This is the moving jaw of a pipe wrench: a thumb-turned nut draws it in and out by 65 mm, and it pulls pipe of 26.9 to 60.3 mm against a fixed jaw. From the datum, where its axis meets the nut's thrust face with the jaws shut, the fixed teeth begin 65 mm ahead and 21 mm off the axis and run out to 59 mm, falling back 4°; the body guides the shank in a tunnel 13 mm wide with a 29 mm round collar 3 mm ahead, and a spring guide leaves 27.1 mm between its faces. The nut is 17.5 mm long, with a right-hand 30° trapezoidal thread for a 27 mm crest, 5 mm lead and 2 mm depth. At worst the pipe pulls 26 kN along the axis and 11 kN sideways, about 40 mm off it; 30,000 a year, used wet and dirty.

With 26 kN acting 40 mm off the axis, bending rules this part. It is drop forged in 42CrMo4 and hardened right through to 50 HRC, since the throat is stressed as well as the teeth. The throat has an 8 mm radius, and I estimate 1,320 MPa there, still to be tested.

The head is 21 mm wide at the teeth and 24 mm deep behind the innermost one, less toward the tip, and thins to a neck of 26.5×10.5 mm. Eight teeth at 4 mm pitch have their steep flanks toward the shank, to hold the pipe as it turns.

The shank is flat, 11 mm thick, so the tunnel keeps it from turning. Thread is cut only on its two narrow edges. A panel sunk 2 mm into each side saves mass and leaves a 7 mm web.

The tail reaches 80 mm behind the datum. At 60.3 mm of opening, 13 mm of the nut is still on full thread. The flats are ground after hardening, and the rest is blackened.

The model, in FreeCAD:

```python
"""Hook jaw."""

import math

import FreeCAD as App
import Part
from FreeCAD import Vector

AXIS_Y = 37.5
WEDGE = 4
HEEL = App.Placement(Vector(-53.5, 17.5, 0), App.Rotation(Vector(0, 0, 1), WEDGE))
HEEL_L = 38
HEEL_H = 11.5
TOOTH_PITCH, TOOTH_LAND, TOOTH_ROOT, TOOTH_LEAN = 4, 0.4, 0.5, 40
HOOK_TEETH = 8
HEEL_ROW = Vector(-HEEL_H, TOOTH_LAND / 2 - HEEL_L, 0)
FORGE_DRAFT = 7
FLAT_STOCK = 0.4
JAW_X, JAW_TIP, JAW_W, BACK_X, BACK_R = -65, -59, 21, -90, 25
FLAT_W, FLAT_END, FLARE, THROAT_R = 11, (-68.5, -12), 13, 8
HOOK_ROW = Vector(JAW_X, HEEL.multVec(HEEL_ROW).y + HOOK_TEETH * TOOTH_PITCH - AXIS_Y, 0)
NECK_W, NECK_T, THROAT_Y = 26.5, 10.5, -13.5
SHANK_X, SHANK_W, SHANK_T = (-28, 65), 29.5, 11  # SHANK_X: centres of the panel's round ends
PANEL_W, PANEL_DEPTH = 13, 2
THREAD_D, THREAD_DEPTH, LEAD, THREAD_TIP, THREAD_ANGLE = 27, 2, 5, 2, 30  # stub trapezoidal
TURN_X, THREAD_X = -35, -6  # start of the turned edges and of the thread
TAIL_X, TAIL_R = 80, 17.5

ORIGIN, X, Y, Z = Vector(0, 0, 0), Vector(1, 0, 0), Vector(0, 1, 0), Vector(0, 0, 1)


def smooth_path(direction, points):
    """Lines and arcs from point to point, each tangent to the one before; the first leaves along direction."""
    edges = []
    for start, end in zip(points, points[1:]):
        length = (end - start).Length
        chord = (end - start) * (1 / length)
        share = direction.dot(chord)
        if share > 1 - 1e-9:
            edges.append(Part.makeLine(start, end))
        else:
            middle = start + (direction + chord) * (length / (2 * (1 + share)))
            edges.append(Part.Arc(start, middle, end).toShape())
        direction = chord * (2 * share) - direction
    return edges


def drafted(outline, height, taper):
    """The solid on a smooth counterclockwise outline, whose sides lean inward by the taper."""
    sides = []
    for edge in outline:
        start = edge.valueAt(edge.FirstParameter)
        inward = Z.cross(edge.tangentAt(edge.FirstParameter))
        slant = Part.makeLine(start, start + inward * (height * math.tan(math.radians(taper))) + Z * height)
        if isinstance(edge.Curve, Part.Circle):
            angle = math.degrees(edge.LastParameter - edge.FirstParameter)
            sides.append(slant.revolve(edge.Curve.Center, edge.Curve.Axis, angle))
        else:
            sides.append(slant.extrude(edge.valueAt(edge.LastParameter) - start))
    upper = [max(side.Edges, key=lambda e: e.CenterOfMass.z) for side in sides]
    ends = [Part.Face(Part.Wire(outline)), Part.Face(Part.Wire(upper))]
    return Part.makeSolid(Part.makeShell(ends + sides))


def rounded_block(length, width, radius, corner):
    """A block through the whole jaw, with rounded upright edges."""
    block = Part.makeBox(length, width, 2 * JAW_W, corner - Z * JAW_W)
    upright = [e for e in block.Edges if abs(e.tangentAt(e.FirstParameter).z) > 0.9]
    return block.makeFillet(radius, upright)


def tooth_roots(count):
    """The root corners of a row of teeth whose tips lie on x = 0, from a tip at y = 0 toward +y."""
    gap, lean = TOOTH_PITCH - TOOTH_LAND, math.radians(TOOTH_LEAN)
    return [
        (gap * math.sin(lean) * math.cos(lean), TOOTH_LAND / 2 + gap * math.cos(lean) ** 2 + k * TOOTH_PITCH)
        for k in range(count)
    ]


def tooth_gaps(count):
    """Square gaps that lean, so that each tooth has its steep flank toward -y."""
    gap = rounded_block(6, 6, TOOTH_ROOT, Vector(-6, -6, 0)).rotated(ORIGIN, Z, -TOOTH_LEAN)
    gaps = [gap.translated(Vector(x, y, 0)) for x, y in tooth_roots(count)]
    return gaps[0].multiFuse(gaps[1:])


def hook_crown():
    """The ridge beside the hook's teeth, which flares down to the thickness of the neck."""
    top, foot = (FLAT_W / 2 - 1.5, JAW_W / 2 + 1.5), (FLAT_W / 2 + FLARE, NECK_T / 2)
    edge_r = 3
    # the flare is an arc that ends level at the foot, and its upper edge is rounded
    width, height = foot[0] - top[0], top[1] - foot[1]
    flare_r = (width**2 + height**2) / (2 * height)
    dy = flare_r - height + edge_r
    dx = math.sqrt((flare_r + edge_r) ** 2 - dy**2)
    share = flare_r / (flare_r + edge_r)
    ridge = smooth_path(
        X,
        [
            Vector(0, 0, top[1]),
            Vector(foot[0] - dx, 0, top[1]),
            Vector(foot[0] - dx * share, 0, foot[1] + flare_r - dy * share),
            Vector(foot[0], 0, foot[1]),
            Vector(70, 0, foot[1]),
        ],
    )
    base = Part.makePolygon([Vector(70, 0, foot[1]), Vector(70, 0, 0), ORIGIN, Vector(0, 0, top[1])])
    profile = Part.Face(Part.Wire(ridge + base.Edges))
    straight = profile.extrude(Vector(0, -60, 0))
    end = profile.revolve(ORIGIN, Z, 180)
    crown = end.multiFuse([straight, straight.mirror(ORIGIN, X)]).removeSplitter()
    return crown.translated(Vector(*FLAT_END, 0))


def sunk_panel():
    """The cutter of the shank's panel, with round ends, sloping sides and a rounded floor edge."""
    shank_middle, shank_l = sum(SHANK_X) / 2, SHANK_X[1] - SHANK_X[0]
    floor, height = SHANK_T / 2 - PANEL_DEPTH, PANEL_DEPTH + 2 * FLAT_STOCK
    floor_r, slope = 3, math.radians(30)
    setback = floor_r * math.tan(slope)
    x = SHANK_X[0]
    points = [
        Vector(x, 0, floor),
        Vector(x, PANEL_W / 2 - setback, floor),
        Vector(x, PANEL_W / 2 + setback * math.sin(slope), floor + setback * math.cos(slope)),
        Vector(x, PANEL_W / 2 + height * math.tan(slope), floor + height),
    ]
    base = Part.makePolygon([points[-1], Vector(x, 0, floor + height), points[0]])
    profile = Part.Face(Part.Wire(smooth_path(Y, points) + base.Edges))
    straight = profile.extrude(X * shank_l)
    end = profile.revolve(Vector(x, 0, 0), Z, 180)
    other_end = end.mirror(Vector(shank_middle, 0, 0), X)
    return end.multiFuse([straight, straight.mirror(ORIGIN, Y), other_end]).removeSplitter()


def hook_forging():
    """The hook jaw as forged, with stock to cut on teeth and thread, and to grind on the flats."""
    neck, face, heel = NECK_W / 2, JAW_X + 2.5, (JAW_X - FLAT_W - 1, JAW_TIP)

    # head and neck
    tip_r = 4
    dx, dy = heel[0] - BACK_X, neck - BACK_R - heel[1]
    heel_r = (dx**2 + dy**2) / (2 * dx)
    centre = Vector(BACK_X + heel_r, neck - BACK_R, 0)
    tip = Vector(centre.x - math.sqrt((heel_r - tip_r) ** 2 - (dy - tip_r) ** 2), JAW_TIP + tip_r, 0)
    outline = smooth_path(
        -X,
        [
            Vector(SHANK_X[0], neck, 0),
            Vector(BACK_X + BACK_R, neck, 0),
            Vector(BACK_X, neck - BACK_R, 0),
            centre + (tip - centre) * (heel_r / (heel_r - tip_r)),
            Vector(tip.x, JAW_TIP, 0),
            Vector(face - tip_r, JAW_TIP, 0),
            Vector(face, JAW_TIP + tip_r, 0),
            Vector(face, -neck - THROAT_R - 1, 0),
            Vector(face + THROAT_R + 1, -neck, 0),
            Vector(SHANK_X[0], -neck, 0),
            Vector(SHANK_X[0], neck, 0),
        ],
    )
    head = drafted(outline, JAW_W / 2 + 2, FORGE_DRAFT).common(hook_crown())
    # the upper edges of the drafted sides
    sides = [f for f in head.Faces if f.BoundBox.ZMin < 1 < f.BoundBox.ZMax]
    head = head.makeFillet(2, [e for f in sides for e in f.Edges if e.BoundBox.ZMin > 1])

    # shank
    corner_r = 3
    centre = Vector(TAIL_X - TAIL_R, 0, 0)
    corner_y = SHANK_W / 2 - corner_r
    corner_x = centre.x + math.sqrt((TAIL_R - corner_r) ** 2 - corner_y**2)
    share = TAIL_R / (TAIL_R - corner_r)
    outline = smooth_path(
        -X,
        [
            Vector(SHANK_X[0], SHANK_W / 2, 0),
            Vector(SHANK_X[0], -SHANK_W / 2, 0),
            Vector(corner_x, -SHANK_W / 2, 0),
            centre + (Vector(corner_x, -corner_y, 0) - centre) * share,
            centre + (Vector(corner_x, corner_y, 0) - centre) * share,
            Vector(corner_x, SHANK_W / 2, 0),
            Vector(SHANK_X[0], SHANK_W / 2, 0),
        ],
    )
    shank = drafted(outline, SHANK_T / 2 + FLAT_STOCK, FORGE_DRAFT)

    half = head.fuse(shank).cut(sunk_panel())
    return half.fuse(half.mirror(ORIGIN, Z))


def thread_turn(tip_r, open_r):
    """One right-hand turn of the thread's groove about Z, which starts on the +x side at z = 0."""
    mouth = THREAD_TIP / 2 + abs(open_r - tip_r) * math.tan(math.radians(THREAD_ANGLE / 2))
    profile = Part.makePolygon(
        [
            Vector(tip_r, 0, -THREAD_TIP / 2),
            Vector(open_r, 0, -mouth),
            Vector(open_r, 0, mouth),
            Vector(tip_r, 0, THREAD_TIP / 2),
            Vector(tip_r, 0, -THREAD_TIP / 2),
        ]
    )
    return Part.makeHelix(LEAD, LEAD, tip_r).makePipeShell([profile], True, True)


crest, root = THREAD_D / 2, THREAD_D / 2 - THREAD_DEPTH
hook = hook_forging()

# throat and teeth
throat = rounded_block(20, 60, THROAT_R, Vector(JAW_X, THROAT_Y - 60, 0))
teeth = tooth_gaps(HOOK_TEETH).rotated(ORIGIN, Z, 180).translated(HOOK_ROW)
hook = hook.cut(throat).cut(teeth)

# turned edges
start = Vector(TURN_X, 0, 0)
turned = Part.makeCylinder(crest + 3, TAIL_X - TURN_X, start, X).cut(
    Part.makeCylinder(crest, TAIL_X - TURN_X, start, X)
)
hook = hook.cut(turned)

# ground flats of the jaw and of the shank
for x, thickness in ((BACK_X, JAW_W), (SHANK_X[0] - SHANK_W / 2, SHANK_T)):
    flat = Part.makeBox(TAIL_X - x, -2 * JAW_TIP, 2, Vector(x, JAW_TIP, thickness / 2))
    hook = hook.cut(flat).cut(flat.mirror(ORIGIN, Z))

# the thread runs out over a flat side, without a relief
groove = thread_turn(root, crest + 0.3).rotated(ORIGIN, Y, 90)
for x in range(THREAD_X, TAIL_X - 1, LEAD):
    hook = hook.cut(groove.translated(Vector(x, 0, 0)))

result = hook
Part.show(result)
```
